Four of these hold the cover of a wall-hung unit to its steel tray: 8,000 a year. Each sits on the outside of the tray's 25 mm rim and meets a clamp on the cover at a joint face 26 mm from the tray's back.

- Rim: two 3.1 mm holes, 17 mm apart, 12 mm from the back, for 2.9 x 9.5 mm tapping screws from inside.
- Closing screw: M5 with a 6 mm shoulder, its axis 5.5 mm off the rim. The shoulder ends 3 mm behind the joint face, where it must seat on a steel nut 8 mm across flats and 10 mm long. The nut may not turn or fall out.
- Cover clamp: a socket 11 mm high and 18.7 mm deep, 13.9 mm wide at its mouth. Use it to guide the cover to within 0.4 mm along the rim and 0.6 mm square to it, and to carry its 3 kg while the screws are out. The cover's ribs lie flush with the rim.

The cover's foam seals pull with 125 N on each clamp.

The pull and the guiding both act on a small block that must not creep, so I mould it in PA6-GF30. The body is 26 x 26 x 13 mm and hollow underneath, with a 2 mm roof, which avoids thick sections.

A pocket about 8.2 mm wide holds the nut by its flats, and the rim closes it once the clamp is screwed on. The wall in front of the nut is 3 mm thick. The screw's shoulder seats on the nut itself, so this wall carries only the foam's 125 N, however hard the screw is tightened.

The spigot is 17 mm long, 13.2 mm wide and 10.4 mm high, which leaves about 0.4 mm a side in the socket's mouth and 0.6 mm under its roof. Its outer half narrows to 9.4 mm to find the opening. Its underside rises at 5° so that it passes over the cover's ribs.

The screw passage is an open arch, not a bore, so the mould needs no side pull.

The part in build123d (millimetres):

```python
"""Tray clamp."""

from build123d import *

RIB_H = 4
RIB_W = 3.4
RIB_PITCH = 9.8
BEAD_H = 0.8
CLAMP_H = 13
CLAMP_R = 4
CLAMP_AXIS = 5.5
TRAY_CLAMP_L = 26
TRAY_CLAMP_W = 26
HEAD_SEAT, SHOULDER, CLAMP_NUT_L, CLAMP_ROOF = 32, 35, 10, 2
NUT_SEAT = HEAD_SEAT - SHOULDER
SPIGOT_L = 17
SPIGOT_W = 13.2
SPIGOT_H = 10.4
CLAMP_SCREWS = 17
CLAMP_PILOT = 2.4
TRAY_SCREW_Z = 12
DOWN = (Align.CENTER, Align.CENTER, Align.MAX)
STANDING = (Align.CENTER, Align.MIN)
BOTH = (-1, 1)


def mirrored(*half):
    return [*half, *[(-x, y) for x, y in reversed(half)]]


def clamp_body(width, length, height=CLAMP_H):
    """Stands on z = 0; its joint face is y = 0."""
    with BuildPart(mode=Mode.PRIVATE) as body:
        with BuildSketch(), Locations((0, length / 2)):
            Rectangle(width, abs(length))
        extrude(amount=height, taper=0.6)
        fillet(body.edges().group_by(Axis.Z)[-1].filter_by(Axis.Y), CLAMP_R)
    return body.part


def clamp_block(width, length, pockets, screw_y, teeth=()):
    with BuildPart(mode=Mode.PRIVATE) as block:
        add(clamp_body(width, length))
        for y in teeth:
            with BuildSketch(), Locations((0, y)):
                Rectangle(width, RIB_PITCH - RIB_W - 0.3)
            extrude(amount=-RIB_H, taper=1)
        for x, wide, y0, y1 in pockets:
            with BuildSketch(Plane.XY.offset(-RIB_H)), Locations((x, (y0 + y1) / 2)):
                RectangleRounded(wide + 0.2, y1 - y0 + 0.2, 0.5)
            extrude(amount=RIB_H + CLAMP_H - CLAMP_ROOF, taper=0.6, mode=Mode.SUBTRACT)
        with Locations((0, screw_y, CLAMP_H - 3)), GridLocations(CLAMP_SCREWS, 0, 2, 1):
            Cone(CLAMP_PILOT / 2 + 0.05, CLAMP_PILOT / 2 - 0.08, CLAMP_H + 1, align=DOWN, mode=Mode.SUBTRACT)
    return block.part


def arch(width, y0, y1):
    with BuildPart(mode=Mode.PRIVATE) as passage:
        with BuildSketch(Plane.XZ.offset(-y1)) as section:
            with Locations((0, -RIB_H)):
                Trapezoid(width + 0.4, RIB_H + CLAMP_AXIS + width / 2, 89, align=STANDING)
            fillet(section.vertices().group_by(Axis.Y)[-1], width / 2 - 0.2)
        extrude(amount=y1 - y0)
    return passage.part


def spigot():
    """Leads the cover in, and carries it while the screws are out."""
    with BuildPart(mode=Mode.PRIVATE) as nose:
        with BuildSketch():
            Polygon(*mirrored((SPIGOT_W / 2, -1), (SPIGOT_W / 2, SPIGOT_L / 2), (SPIGOT_W / 2 - 1.9, SPIGOT_L)), align=None)
        extrude(amount=SPIGOT_H, taper=1)
        split(bisect_by=Plane((0, SPIGOT_L / 2, SPIGOT_H)).rotated((-4, 0, 0)), keep=Keep.BOTTOM)
    return nose.part


pockets = [(0, 8.2, NUT_SEAT - CLAMP_NUT_L - 0.5, NUT_SEAT), (0, 8.2, -18, -15.5), (0, 21, -23.5, -17),  # the first traps the nut
           *[(s * CLAMP_SCREWS / 2, 4, -11, NUT_SEAT) for s in BOTH]]
with BuildPart() as clamp:
    add(spigot())
    split(bisect_by=Plane((0, 0, 0.2)).rotated((5, 0, 0)))  # passes over the cover's ribs
    add(clamp_block(TRAY_CLAMP_W, -TRAY_CLAMP_L, pockets, TRAY_SCREW_Z - TRAY_CLAMP_L))
    with Locations((0, -TRAY_CLAMP_L)):
        add(clamp_body(TRAY_CLAMP_W + 2 * BEAD_H, 2, CLAMP_H + BEAD_H))
    add(arch(6.5, -TRAY_CLAMP_L - 1, SPIGOT_L + 1), mode=Mode.SUBTRACT)

result = clamp.part
```
